Please design the tray that forms the work surface of a biosafety cabinet. It lifts out without tools and, complete, must weigh under 10 kg.

Datum: the tray's centre, at the top of its two supporting ledges. The ledges' inner edges are 930 mm apart and the chamber walls 980 mm. Four upright 3 mm pins, at ±477.5 mm across and ±252 mm deep, keep it in place. The rear wall is 258 mm back and meets the side walls in 8 mm radii. In front, an air grille begins 254 mm forward, with its top 12 mm above the ledges.

Two stainless ribs, 900 mm long and 70 mm wide, are joined underneath, 90 mm in front of and behind the centre. Two wire handles go on top near the front. Ribs and handles weigh about 1.4 kg.

The load is 230 N, midway between front and rear. Spills of up to 5 litres and 70% ethanol are normal. Build rate: 1,000 a year.

Samples are handled on this surface, so it must resist ethanol and wipe clean. I use 1.5 mm 304, laser cut and folded into a shallow pan, with corners welded shut and the whole polished.

At 976 x 500 mm it has 2 mm free at each side wall and 0.5 mm at each pin. It also stays 8 mm from the rear wall, so its square corners clear the chamber's radii.

The rim is 12 mm high, level with the grille, so arms meet no step. Inside it is 10.5 mm deep and holds 0.973 x 0.497 x 10.5 = 5.1 litres to the brim.

The ribs carry the long span but stop 15 mm short of the ledges, where the sheet works alone. With the load beside one ledge, and counting only the 140 mm of sheet in line with the ribs, the stress is 230 x 15 / (140 x 1.5² / 6) = 66 MPa.

The pan weighs about 6.2 kg, so the complete tray comes to 7.6 kg.

The model, in build123d:

```python
"""Work tray."""

from itertools import pairwise
from math import cos, degrees, radians, sin, tan
from build123d import *

MEDIUM = 1.5
SEAM = 0.2  # gap at corners, which are welded shut with their bend reliefs; the beads are left out
WIDTH = 1100
HALF = WIDTH / 2
WALL = 60
INSIDE = HALF - WALL
LEDGE_Z = 705
RIM_Z = 717
TRAY_W = 2 * INSIDE - 4
TRAY_D = 500


def section(t, *corners, radius=None):
    """Section of a folded strip, from the corners of its outer face, anticlockwise."""
    outer = [Vector(corner) for corner in corners]
    left = [(b - a).normalized().rotate(Axis.Z, 90) for a, b in pairwise(outer)]
    inner = [p + (u + v) * t / (1 + u.dot(v)) for p, u, v in zip(outer, left[:1] + left, left + left[-1:])]
    with BuildSketch() as strip:
        with BuildLine():
            for points, face in ((outer, 1), (inner, -1)):
                here = points[0]
                for corner, u, v in zip(points[1:], left, left[1:]):
                    turn = 1 if u.cross(v).Z > 0 else -1
                    r = turn * ((radius or t) + t / 2) + face * t / 2
                    centre = corner + (u + v) * r / (1 + u.dot(v))
                    if here != centre - u * r:
                        Line(here, centre - u * r)
                    here = RadiusArc(centre - u * r, centre - v * r, -r) @ 1
                Line(here, points[-1])
            for end in (0, -1):
                Line(outer[end], inner[end])
        make_face()
    return strip.sketch


def wall(length, angle=90, lip=0):
    return length, radians(angle), lip


def oblong(x, y):
    return [(-x / 2, -y / 2), (x / 2, -y / 2), (x / 2, y / 2), (-x / 2, y / 2)]


def pan(t, outline, walls):
    """A floor on z = 0 with a wall folded up from each edge; the corners are relieved and close for welding."""
    corners = [Vector(corner) for corner in outline]
    along = [(b - a).normalized() for a, b in pairwise(corners + corners[:1])]
    out = [u.rotate(Axis.Z, -90) for u in along]
    setback = [2 * t * tan(angle / 2) for _, angle, _ in walls]
    floor = [corners[k] + (along[k] * setback[k - 1] - along[k - 1] * setback[k]) / along[k - 1].cross(along[k]).Z for k in range(4)]
    inner = [Plane(corners[k], z_dir=Vector(0, 0, cos(a)) - out[k] * sin(a)).offset(t + SEAM) for k, (_, a, _) in enumerate(walls)]
    with BuildPart() as folded:
        with BuildSketch():
            Polygon(*floor, align=None)
        extrude(amount=t)
        for k, (length, angle, lip) in enumerate(walls):
            if not length:
                continue
            span, up = (floor[k - 3] - floor[k]).length, Vector(cos(angle), sin(angle))
            plane = Plane((floor[k] + floor[k - 3]) / 2 + out[k] * setback[k], out[k], -along[k])
            top = [(0, length - t), (lip, length - t)] if lip else [up * length]
            with BuildPart():
                with BuildSketch(plane):
                    add(section(t, (-setback[k], 0), (0, 0), *top))
                extrude(amount=span / 2, both=True)
                with BuildSketch(plane), Locations(Location(up * (setback[k] + t), degrees(angle))):  # above the relief it runs on to its neighbours
                    Rectangle(length - setback[k] - (3 * t if lip else t), t, align=Align.MIN)
                extrude(amount=span / 2 + length, both=True)
                split(bisect_by=inner[k - 1] if walls[k - 1][0] else Plane(floor[k], z_dir=along[k]))
                split(bisect_by=inner[k - 3] if walls[k - 3][0] else Plane(floor[k - 3], z_dir=-along[k]))
            if lip:  # the long lips fill the corners
                with BuildSketch(plane), Locations((t, length - t)):
                    Rectangle(lip - t, t, align=Align.MIN)
                extrude(amount=span / 2 + 2 * t + (t - SEAM if k % 2 else lip), both=True)
    return folded.part


with BuildPart() as part:
    add(pan(MEDIUM, oblong(TRAY_W, TRAY_D), 4 * [wall(RIM_Z - LEDGE_Z)]))

result = part.part
```
